The thumb and finger touch this part all day: it is the cap on a pipette's button, turned to set the volume and pressed to pipette.

It snaps on a stem head. Measured up from the cap's lower edge, the head is 13.6 mm in diameter from 1.1 to 6.2 mm, with its top edge bevelled, 0.4 mm in over the top 0.7 mm. Below 1.1 mm the neck is 12.6 mm. A slot 1.45 mm wide and 2 mm deep runs right across the head, which is hollow inside 8.8 mm. At one end of the slot the head is cut flat, 6.2 mm from the axis.

Pushes reach 35 N. Setting takes up to 40 N mm, but someone who turns against the end stop can reach 350 N mm. Fingers may be gloved and wet with ethanol. Keep within 20 mm across and 10 mm high. It should come off again for service without damage. Quantity: 50,000 a year.

A wet glove needs edges to turn by, so the cap has eight facets, 17.4 mm across the corners, under a domed top for the thumb. It is moulded in polypropylene, which resists ethanol and bends without cracking at the snap.

The recess fits the head closely, and its ceiling rests on the head, so the push goes straight into the stem. Two lugs reach 0.35 mm under the head's edge. They are ramped on both sides: the cap snaps on, pulls off again, and strips from a plain two-part mould.

The lugs don't carry torque. A 1.2 mm rib across the ceiling does, standing 1.8 mm deep in the slot. At 350 N mm it presses on the ring-shaped head with 350 / (5.6 + 5.3) = 32 N a side, about 10 MPa at the end with the flat.

The wall is 1.2 mm at the facets' base and 1.6 mm at the middle of the top.

The model, in FreeCAD:

```python
"""Button cap."""

import math

import FreeCAD as App
import Part
from FreeCAD import Vector

CAP, CAP_H, CAP_D, CAP_TURN = 124.7, 7.8, 17.4, 3
HEAD_D = 13.6
HEAD = 125.8
HEAD_H = 5.1
ORIGIN, UP = Vector(0, 0, 0), Vector(0, 0, 1)


def outline(*points):
    """A face through points: (r, z) of a round piece, or a side view."""
    corners = [Vector(x, 0, z) for x, z in points]
    return Part.Face(Part.makePolygon(corners + corners[:1]))


def octagon(radius, z):
    """A closed octagon with its corners at radius, at height z."""
    corners = []
    for i in range(8):
        angle = math.radians(CAP_TURN + 45 * i)
        corners.append(Vector(radius * math.cos(angle), radius * math.sin(angle), z))
    return Part.makePolygon(corners + corners[:1])


head, r = HEAD - CAP, HEAD_D / 2 + 0.05
ceiling = head + HEAD_H

top = Vector(0, 0, CAP_H)
rim = Vector(CAP_D / 2 + 0.05, 0, 0)
shoulder = Vector(CAP_D / 2 - 0.1, 0, CAP_H - 2.6)
crown = Vector(6.7, 0, CAP_H - 0.55)

# Middle of the shoulder's arc, radius 2.2, bulging outwards
chord = crown - shoulder
sagitta = 2.2 - math.sqrt(2.2**2 - (chord.Length / 2) ** 2)
outwards = Vector(chord.z, 0, -chord.x).normalize()
shoulder_mid = (shoulder + crown) * 0.5 + outwards * sagitta

# The domed top is level at the axis
dome_r = (6.7**2 + 0.55**2) / (2 * 0.55)
dome_mid = Vector(3.35, 0, CAP_H - dome_r + math.sqrt(dome_r**2 - 3.35**2))

profile = Part.Wire([
    Part.LineSegment(top, ORIGIN).toShape(),
    Part.LineSegment(ORIGIN, rim).toShape(),
    Part.LineSegment(rim, shoulder).toShape(),
    Part.Arc(shoulder, shoulder_mid, crown).toShape(),
    Part.Arc(crown, dome_mid, top).toShape(),
])
cap = Part.Face(profile).revolve(ORIGIN, UP, 360)

# Eight sides, drafted 1.5 degrees
inset = CAP_H * math.tan(math.radians(1.5)) / math.cos(math.radians(22.5))
sides = Part.makeLoft([octagon(CAP_D / 2, 0), octagon(CAP_D / 2 - inset, CAP_H)], True, True)
cap = cap.common(sides)

# Two lugs, ramped both ways, that snap under the stem's head, and the rib that turns it
cavity = outline((0, 0), (r + 0.02, 0), (r - 0.04, ceiling - 0.7), (r - 0.45, ceiling), (0, ceiling))
cap = cap.cut(cavity.revolve(ORIGIN, UP, 360))
lug = outline((r + 0.1, 0), (r, 0), (r - 0.4, 0.55), (r - 0.4, head - 0.42), (r + 0.1, head + 0.18))
lugs = [lug.rotated(ORIGIN, UP, turn + CAP_TURN).revolve(ORIGIN, UP, 25) for turn in (100, 280)]
rib = Part.makeBox(2 * r + 0.2, 1.2, 2, Vector(-r - 0.1, -0.6, ceiling - 1.8))

result = cap.multiFuse(lugs + [rib]).removeSplitter()
Part.show(result)
```
